This last gear of a robot cleaner's side-brush drive turns the brush at 120 rpm, with 0.04 N m in normal use and 0.15 N m when it jams. Measured along its axis from the motor's mounting face toward the floor: a cover with a 3.65 mm hole lies at 0 to 1.8 mm; another gear's wheel passes 2.35 mm from the axis at 5.6 to 9.1; a 12-tooth acetal pinion of module 0.6, profile shift +0.4, lies 14.4 mm away at 9.1 to 14; and the case's bearing runs from 13.95 to 24.5, tapering from 6.28 to 6.06 mm. The brush hub starts at 25.4 with a hexagon socket 4.9 mm across flats and 4.1 deep, and a 2.2 mm screw comes up its axis; the case leaves a radius of 11.7 mm, and 100,000 gears are needed a year.

A centre distance of 14.4 mm at module 0.6 makes 48 teeth together, so this gear has 36, a 3:1 step. Its profile shift is −0.4 to match the pinion. The face is 4.3 mm wide, from 9.5 to 13.8. A jam puts 0.15 / 0.0108 = 14 N on the teeth.

I mould gear, shaft and drive in one piece of nylon 6, which runs quietly against acetal and needs no pressed joint.

The passing wheel decides the upper journal. It leaves 2.35 mm, so the journal is 3.4 mm across at its end and about 3.6 beside that wheel, a gap of about 0.55 mm. The lower shaft tapers from 6.04 to 5.8 mm with the bearing, so the clearance stays at 0.24 mm on diameter and both pieces leave their moulds.

A hexagon 4.8 mm across flats carries the torque into the hub. The 1.75 mm bore takes the screw, which only holds the hub on. A ring pocket 2 mm deep thins the web so that it cools evenly.

CAD program (CadQuery, mm):

```python
"""Brush gear."""

import math
import cadquery as cq

SLIGHT = 0.6
SMALL_PILOT = 1.75
PINION_TEETH = 12
BRUSH_TEETH = 36
COARSE = 0.6
SHIFT = 0.4
BACKLASH = 0.1
CASE_H = 16
STAGE_3 = (9.5, 13.8)
HUB_Z = (3.5, 7.4, 10.1)
BRUSH_CASE_Z = 19.5
BRUSH_SHAFT = 6
BRUSH_HEX = 4.8
BRUSH_HEX_Z = 6


def polar(r, angle):
    return r * math.cos(math.radians(angle)), r * math.sin(math.radians(angle))


def tan(angle):
    return math.tan(math.radians(angle))


def turned(points):
    """A profile of (r, z) revolved about z."""
    return cq.Workplane("XZ").polyline(points).close().revolve(360, (0, 0), (0, 1))


def peg(d, root, tip, taper=SLIGHT):
    """A round boss or core pin, d across at its tip."""
    return turned([(0, root), (d / 2 + abs(tip - root) * tan(taper), root), (d / 2, tip), (0, tip)])


def bore(d, z0, z1):
    return peg(d, z0, z1, 0)


def teeth(module, count, z=0):
    """Involute outline at height z, 20 degrees; pinions are shifted out and wheels in."""
    shift = SHIFT if count == PINION_TEETH else -SHIFT
    pitch = module * count / 2
    base, tip, root = pitch * math.cos(math.radians(20)), pitch + module * (1 + shift), pitch - module * (1.25 - shift)
    involute = lambda r: math.degrees(math.tan(math.acos(base / r)) - math.acos(base / r))
    half = lambda r: math.degrees((module * (math.pi / 2 + 2 * shift * tan(20)) - BACKLASH / 2) / (2 * pitch)) + involute(pitch) - involute(r)
    middle = (2 * base + tip) / 3
    sketch = cq.Workplane("XY", origin=(0, 0, z)).moveTo(*polar(base, -half(base)))
    for k in range(count):
        a = 360 * k / count
        sketch = (
            sketch.threePointArc(polar(middle, a - half(middle)), polar(tip, a - half(tip)))
            .lineTo(*polar(tip, a + half(tip)))
            .threePointArc(polar(middle, a + half(middle)), polar(base, a + half(base)))
            .threePointArc(polar(root, a + 180 / count), polar(base, a + 360 / count - half(base)))
        )
    return sketch.close()


face = BRUSH_CASE_Z + CASE_H
drive = (
    cq.Workplane("XY", origin=(0, 0, face - HUB_Z[2]))
    .polygon(6, BRUSH_HEX / math.cos(math.radians(30)))
    .extrude(HUB_Z[2] - BRUSH_HEX_Z, taper=SLIGHT)
)
gear = (
    teeth(COARSE, BRUSH_TEETH, STAGE_3[0])
    .extrude(STAGE_3[1] - STAGE_3[0])
    .cut(turned([(3.2, STAGE_3[0] - 0.5), (8, STAGE_3[0] - 0.5), (7.8, STAGE_3[0] + 2), (3.4, STAGE_3[0] + 2)]))
    .union(peg(3.4, STAGE_3[0] + 0.5, 0))  # runs in the cover
    .union(peg(BRUSH_SHAFT - 0.2, STAGE_3[1] - 0.5, face - HUB_Z[2]))
    .union(drive)
    .cut(bore(SMALL_PILOT, STAGE_3[0] + 2, face))
)

result = gear
```
